- Identifies one circuit card for life: a serial number in plain text and as a bar code that a hand scanner can read.
- It goes on the card's flat, solder-masked face, in a free field 46 long and 12.9 wide beside the board's edge.
- Air passes over it at up to 55 °C and 1.5 m/s or more. People handle the card by its edges.
- It is applied after soldering, so it never sees the oven.
- Each card carries one: 100,000 a year, each printed differently.

The bar code wants length, so the label uses most of the field: 38.1 x 12.7, with room for a line of text under the code.

It is white polyester (PET), 0.1 thick, with adhesive on the back. Polyester keeps its size and print in warm air, where paper would yellow and fray. Since it goes on after soldering, it needs no costlier high-temperature film.

Labels are cut on a steel-rule die, which suits a plain outline and lets the numbers be printed one by one. The corners are rounded to 0.8, because a sharp corner beside the board's edge would be the first to peel under fingers and moving air.

CAD program (OpenSCAD, mm):

```openscad
// Serial label.

$fn = 96;

label_t = 0.1;
serial_label = [38.1, 12.7, 0.8];  // length, width, corner radius

// A die-cut label or pad.
module make_patch(length, width, radius, thickness = label_t) {
    linear_extrude(height = thickness)
        offset(r = radius)
            square([length - 2 * radius, width - 2 * radius], center = true);
}

make_patch(serial_label[0], serial_label[1], serial_label[2]);
```
